The camera cage of our racing quadcopter drops into slots with 0.3 mm of play, and the picture would shake. This part takes up that play fore and aft at the last step of assembly, and then stays put.

It lies on the 1.5 mm top plate. Datum is the midpoint of the four motors, x to the tail. The cage's two side plates stand between y 10 and 11.5 on each side. Each has a jaw, open to the tail, with its back at x -41.4. The jaw is 3.3 mm high and the top plate already fills 1.5 mm of it. Pushing the jaws forward seats the cage. Two M2 screws go down into posts at (-63.3, ±14.1).

Propellers 76.2 mm across turn at the same level round (-43, ±54.6) and need 2 mm of air. In a 50 g stop the camera pushes with 4 N. Yearly need: 300.

The part has to reach round the cage from behind, push on both jaws and end at the front posts, so it is a U. It is routed from 1.5 mm phenolic laminate, which leaves 0.3 mm of the jaw's height free.

The cross bar is 4.9 mm deep, and its front edge at x -41.4 bears on both jaw backs. Round reliefs of 0.8 mm radius clear the inner corners, because a routed corner would otherwise hold the square side plates off that edge.

The screw holes are slots with 0.8 mm of travel. The plate is pushed forward until the cage is tight, then clamped. The camera's 4 N is small beside the grip of two M2 screws.

The legs stand 23.3 mm apart, 0.15 mm clear of the cage on each side. Their outer edges are cut back on a 40.1 mm radius round each front motor, which keeps the propeller tips 2 mm away and leaves about 2 mm of leg beside the reliefs.

The part in FreeCAD (millimetres):

```python
"""Lock plate. Pushed forward against the jaws' backs before its screws are tightened, it wedges the cage on its tabs and feet"""

import math
import FreeCAD as App
import Part
from FreeCAD import Vector

M2_CLEAR = 2.2
PLATE_T = 1.5
CROSS_POST_L = 20.0
WHEELBASE, MOTOR_X = 139.0, 43.0
MOTOR_Y = math.sqrt((WHEELBASE / 2) ** 2 - MOTOR_X**2)
FRONT_STANDOFF = (-63.3, 14.1)
NOSE_HALF = 16.3
PROP_D, PROP_GAP = 76.2, 2.0  # 3-inch propellers; the prongs are eased where the tips pass
LOCK_BACK = -36.5
RELIEF_R = 0.8
CAGE_HALF = CROSS_POST_L / 2
PLATE_PLAY, JAW_X, LOCK_TRAVEL = 0.3, -41.4, 0.8  # play in slots, fork and jaws; the jaws' back; the lock plate's slots

FORK_HALF = CAGE_HALF + PLATE_T + PLATE_PLAY / 2
PRONG = [(-71.0, FORK_HALF, 0.3), (-68.6, NOSE_HALF, 1.5)]
SWEEP_R = PROP_D / 2 + PROP_GAP


def slot(x, y, travel, width):
    """A slot along X, centred on (x, y), as a solid through the plate."""
    h, r = travel / 2, width / 2
    a, b = Vector(x - h, y - r, 0), Vector(x + h, y - r, 0)
    c, d = Vector(x + h, y + r, 0), Vector(x - h, y + r, 0)
    wire = Part.Wire([
        Part.LineSegment(a, b).toShape(),
        Part.Arc(b, Vector(x + h + r, y, 0), c).toShape(),
        Part.LineSegment(c, d).toShape(),
        Part.Arc(d, Vector(x - h - r, y, 0), a).toShape(),
    ])
    return Part.Face(wire).extrude(Vector(0, 0, PLATE_T))


def upright_edges(shape, x, y):
    """The edges that stand on the plan's corner (x, y)."""
    middle = Vector(x, y, PLATE_T / 2)
    return [e for e in shape.Edges if e.CenterOfMass.distanceToPoint(middle) < 1e-3]


# The half at +Y, with the relief in the fork's corner
points = [
    Vector(JAW_X, FORK_HALF, 0),
    Vector(JAW_X, 0, 0),
    Vector(LOCK_BACK, 0, 0),
    Vector(LOCK_BACK, NOSE_HALF, 0),
    Vector(PRONG[1][0], PRONG[1][1], 0),
    Vector(PRONG[0][0], PRONG[0][1], 0),
    Vector(JAW_X - 2 * RELIEF_R, FORK_HALF, 0),
]
relief = Part.Arc(points[-1], Vector(JAW_X - RELIEF_R, FORK_HALF + RELIEF_R, 0), points[0])
plan = Part.Face(Part.Wire(Part.makePolygon(points).Edges + [relief.toShape()]))
half = plan.extrude(Vector(0, 0, PLATE_T))

# The room that the front propeller needs
half = half.cut(Part.makeCylinder(SWEEP_R, PLATE_T + 2, Vector(-MOTOR_X, MOTOR_Y, -1)))

back_y = MOTOR_Y - math.sqrt(SWEEP_R**2 - (LOCK_BACK + MOTOR_X) ** 2)
for x, y, radius in [*PRONG, (LOCK_BACK, back_y, 1.5)]:
    half = half.makeFillet(radius, upright_edges(half, x, y))

half = half.cut(slot(*FRONT_STANDOFF, LOCK_TRAVEL, M2_CLEAR))

plate = half.fuse(half.mirror(Vector(0, 0, 0), Vector(0, 1, 0))).removeSplitter()

result = plate
Part.show(result)
```
